This part joins a robot's swivel reducer to its turret, carries the motor and encloses the greased gears. Datum: swivel axis and top face; z upward.

- Turret, on top: Ø292 pilot, 3 deep; six M12 on Ø264 at 54, 70, 112, 235, 270 and 305°; two Ø8 dowels at (97, ±91).
- Reducer, flange at z −85: body Ø193.98, twelve M8 on Ø208.
- Motor, on top at x 74.25: pilot Ø94.98, 3 high, with a 2 mm O-ring under it; four M8 on Ø115. Its pinion, Ø39, reaches z −57 and drives a gear on the axis with 0.12 backlash.
- Fixed Ø45 tube through the middle, with a 45 × 62 × 8 lip seal.
- Ø22 stop pin at x −129, struck with 15 kN at z −24.6 by a stop lever, whose top stands at z −22.
- Harness bracket: two M5 at (−11, −44) and (−11, −32).

The rim carries a V-ring and turns inside a Ø298 ledge. Dusty workshop; 200 yearly.

A round table with a skirt below it does all these jobs in one piece. It is sand cast in ductile iron, then turned, milled and drilled.

The table is 20 mm thick, which keeps its underside 2 mm above the stop lever. The pin is struck 14.6 mm below the table's middle, and presses on the edge of its hole with 15,000 / (22 × 20) × (1 + 6 × 14.6 / 20) = 183 MPa. Cast aluminium yields at about 165 and would give way; ductile iron has 250 or more.

The skirt, Ø226 outside and Ø194 inside, gives the M8 threads a 16 mm wall. The pinion clears its bore by 97 − 93.75 = 3.25 mm, and enters through a Ø44 hole under the motor.

Backlash depends on the distance between reducer and motor. Both pilots are therefore H7, the motor's lies within 0.04 of the reducer's, and the reducer's bore is ground. The lip seal sits in the table from below. Two M8 × 1 ports in the top serve as grease inlet and vent.

CAD program (CadQuery, mm):

```python
"""Gear housing."""

import math
import cadquery as cq

LEAD = 0.5  # lead-in chamfer on milled seats; the turned outline's is 1
OUTLINE_LEAD = 1
THREAD_PITCH = {5: 0.8, 8: 1.25}
TAP_DRILL = {5: 4.2, 8: 6.8}
GREASE_PLUG_D = 8  # DIN 906
DRILL_POINT = 140
MOTOR_PILOT, MOTOR_PCD, MOTOR_SCREW = 95, 115, 8
MOTOR_RECESS = 4.6
CYCLO_BODY, CYCLO_FLANGE, CYCLO_PCD, CYCLO_SCREW, CYCLO_COUNT = 194, 44, 208, 8, 12
CARRIER_PILOT = 3
RIM_Z = 206
DECK_Z = (60, 80)
J1_REDUCER_Z = DECK_Z[1] - CARRIER_PILOT
TABLE_BORE = 47
BRACKET_AT = (-35, -38)  # holds the harness on the turret
BRACKET_SCREWS = ((24, -6), (24, 6))
J1_GREASE_AT = ((12, -55), (-5, 55))  # inlet and vent
GEAR_MODULE, GEAR_TEETH, PINION_TEETH = 1.5, 75, 24
J1_MOTOR_X = GEAR_MODULE * (GEAR_TEETH + PINION_TEETH) / 2
TABLE_D, TABLE_Z, SKIRT_D = 292, (186, RIM_Z), 226  # gear housing
TABLE_CLEARANCE = 0.25  # taken off the table's spigot
SKIRT_Z = J1_REDUCER_Z + CYCLO_FLANGE
SEAL_D, SEAL_WIDTH = 62, 8  # DIN 3760 A
PINION_WAY = 44
STOP_PIN_D, STOP_PIN_X = 22, -129  # meets the stop lever 0.6 degrees past the range
TURRET_PCD, TURRET_SCREW = 264, 12
TURRET_SCREW_ANGLES = (235, 270, 305, 54, 70, 112)
DOWEL_D, DOWEL_LENGTH = 8, 24
DOWEL_AT = [(97, 91), (97, -91)]
TABLE_THICK, SKIRT_DEPTH = TABLE_Z[1] - TABLE_Z[0], TABLE_Z[1] - SKIRT_Z


def polar(r, angle):
    return r * math.cos(math.radians(angle)), r * math.sin(math.radians(angle))


def turned(outline, x=0):
    """Revolves a half section of (radius, z) about the vertical axis at x."""
    return cq.Workplane("XZ", origin=(x, 0, 0)).polyline(outline).close().revolve(360, (0, 0), (0, 1))


def blind_holes(points, d, core, depth, drilled):
    """Holes of d down to depth, with the core drill running on to its point."""
    tip = drilled + core / 2 / math.tan(math.radians(DRILL_POINT / 2))
    hole = turned([(0, 0), (d / 2, 0), (d / 2, -depth), (core / 2, -depth), (core / 2, -drilled), (0, -tip)]).val()
    return points.eachpoint(lambda loc: hole.moved(loc), True)


def tapped(points, screw, depth):
    return blind_holes(points, screw, TAP_DRILL[screw], depth, depth + 3 * THREAD_PITCH[screw])


def through(points, d):
    return points.circle(d / 2).extrude(-TABLE_THICK)


# turned body
c = OUTLINE_LEAD
body_r, skirt_r, table_r = CYCLO_BODY / 2, SKIRT_D / 2, (TABLE_D - TABLE_CLEARANCE) / 2
bore_r, seal_r = TABLE_BORE / 2, SEAL_D / 2
seal_z = SEAL_WIDTH - TABLE_THICK
housing = turned([
    (body_r, -SKIRT_DEPTH + c), (body_r + c, -SKIRT_DEPTH),
    (skirt_r - c, -SKIRT_DEPTH), (skirt_r, -SKIRT_DEPTH + c),
    (skirt_r, -TABLE_THICK),
    (table_r - c, -TABLE_THICK), (table_r, -TABLE_THICK + c),
    (table_r, -c), (table_r - c, 0),
    (bore_r + c, 0), (bore_r, -c),
    (bore_r, seal_z + c), (bore_r + c, seal_z),
    (seal_r, seal_z),
    (seal_r, -TABLE_THICK + c), (seal_r + c, -TABLE_THICK),
    (body_r, -TABLE_THICK),
])

# motor pilot and pinion way
pilot_r, way_r = MOTOR_PILOT / 2, PINION_WAY / 2
motor_seat = turned([
    (0, 0), (pilot_r + LEAD, 0), (pilot_r, -LEAD), (pilot_r, -MOTOR_RECESS),
    (way_r + LEAD, -MOTOR_RECESS), (way_r, -MOTOR_RECESS - LEAD),
    (way_r, -TABLE_THICK), (0, -TABLE_THICK),
], J1_MOTOR_X)

top = cq.Workplane("XY")
# blind, so that no grease passes the motor's O-ring
motor_screws = tapped(cq.Workplane("XY", origin=(J1_MOTOR_X, 0, 0)).polarArray(MOTOR_PCD / 2, 45, 360, 4), MOTOR_SCREW, 12)
turret_screws = through(top.pushPoints([polar(TURRET_PCD / 2, angle) for angle in TURRET_SCREW_ANGLES]), TURRET_SCREW)
dowels = blind_holes(top.pushPoints(DOWEL_AT), DOWEL_D, DOWEL_D - 0.2, DOWEL_LENGTH / 2, DOWEL_LENGTH / 2 + 0.6)
grease_plugs = through(top.pushPoints(J1_GREASE_AT), GREASE_PLUG_D)
stop_pin = through(top.pushPoints([(STOP_PIN_X, 0)]), STOP_PIN_D)
bracket_screws = tapped(top.pushPoints([(BRACKET_AT[0] + x, BRACKET_AT[1] + y) for x, y in BRACKET_SCREWS]), 5, 10)
# from the skirt's lower face upwards
case_screws = tapped(cq.Workplane("YX", origin=(0, 0, -SKIRT_DEPTH)).polarArray(CYCLO_PCD / 2, 0, 360, CYCLO_COUNT), CYCLO_SCREW, 16)

result = (
    housing
    .cut(motor_seat)
    .cut(motor_screws)
    .cut(turret_screws)
    .cut(dowels)
    .cut(grease_plugs)
    .cut(stop_pin)
    .cut(bracket_screws)
    .cut(case_screws)
)
```
